- Removable service cover on the back of a control cabinet; it also carries the air outlet and the site's connections.
- Datum: the deck, z = 0, and the opening's centre line, x = 0, seen from behind.
- The opening is 330 mm wide and runs from the deck to a hood whose edge is at z = 891.5. The flat wall beside it reaches x = ±197.
- Nuts M4 in the wall: x = ±177, z = 38, 313, 588, 863.
- Outlet filter, clipped into 125 × 125 mm, at z = 708.
- At z = 108: mains inlet, 52 mm body, at x = -110, with four M4 screws on a 60 mm square; air coupling and guard socket, 16 mm each, at x = 100 and 140.
- Earth: a weld stud M6 x 12 on the panel's inside, at x = 130, z = 228, takes a lead from the cabinet wall's earth stud.
- Pulling a mains plug tugs with about 100 N.
- Carton dust, no water jets. 200 a year.

A flat sheet does the whole job: laser-cut from 2 mm DC01, with no bends. The eight screws hold it against the wall every 275 mm, so it needs no folded edge to stay flat.

It measures 378 × 897.5 mm. That overlaps the opening by 24 mm on each side and the hood by 8 mm, which puts the screws on solid wall, and it stops 2 mm above the deck so that it never stands on it. Corners are rounded by 4 mm for the hands that lift it off.

The M4 screws pass through 5.5 mm holes, because the nuts sit in a wall that has been bent and welded. The holes for air coupling and guard socket are 0.2 mm over size. The mains inlet's is 55.2 mm, 3.2 mm over its body, because its four screws place it.

The mains inlet's four screws need threads, and 2 mm of sheet gives M4 fewer than three turns. Those holes are 5.4 mm, for self-clinching nuts, so the inlet can be changed from outside.

The panel is painted, so its screws can't be trusted to earth it, and a loose mains core could make it live. The earth stud is therefore welded on before painting, and its thread and seat are kept free of paint. It is a part of its own and isn't in the model below. Its lead must be on before the mains is plugged in.

The model, in OpenSCAD:

```openscad
// Rear panel, with the air outlet and the inlets.
//
// It is drawn lying on its inner face, z = 0. x is the brief's x; y is the height over the floor, so that the deck, the brief's z = 0, is y = 192.

$fn = 96;

CLEAR_5 = 5.5;
CLINCH_4 = 5.4;  // self-clinching nut: hole
DECK_Z = 192;
TOP_Z = 1125;
SHEET = 2;
ROOF_Z = TOP_Z - 1.5;  // top of the cabinet's roof, over the floor
HOOD_SKIRT = 40;
// rear panel
HATCH_W = 330;
HATCH_LAP = 24;
HATCH_SCREWS_Z = [230, 505, 780, 1055];
FAN_CUT = 125;
// heights over the floor
OUTLET_Z = 900;
INLETS_Z = 300;
// each inlet: how far left of the middle, and its hole less 0.2
MAINS = [110, 55];
AIR = [-100, 16];
GUARD = [-140, 16];
INLET_SCREWS = 60;

SEAM_Z = ROOF_Z - HOOD_SKIRT;

half = HATCH_W / 2 + HATCH_LAP;
corner_r = 4;

module outline() {
    offset(r = corner_r) offset(delta = -corner_r)
        translate([-half, DECK_Z + 2])
            square([2 * half, SEAM_Z + 8 - (DECK_Z + 2)]);
}

module hatch_screw_places() {
    for (side = [-1, 1], height = HATCH_SCREWS_Z)
        translate([side * (HATCH_W + HATCH_LAP) / 2, height])
            children();
}

module inlet_screw_places() {
    for (i = [-1, 1], j = [-1, 1])
        translate([-MAINS[0] + i * INLET_SCREWS / 2, INLETS_Z + j * INLET_SCREWS / 2])
            children();
}

linear_extrude(height = SHEET)
    difference() {
        outline();
        hatch_screw_places() circle(d = CLEAR_5);
        translate([0, OUTLET_Z]) square(FAN_CUT, center = true);
        for (inlet = [MAINS, AIR, GUARD])
            translate([-inlet[0], INLETS_Z]) circle(d = inlet[1] + 0.2);
        inlet_screw_places() circle(d = CLINCH_4);
    }
```
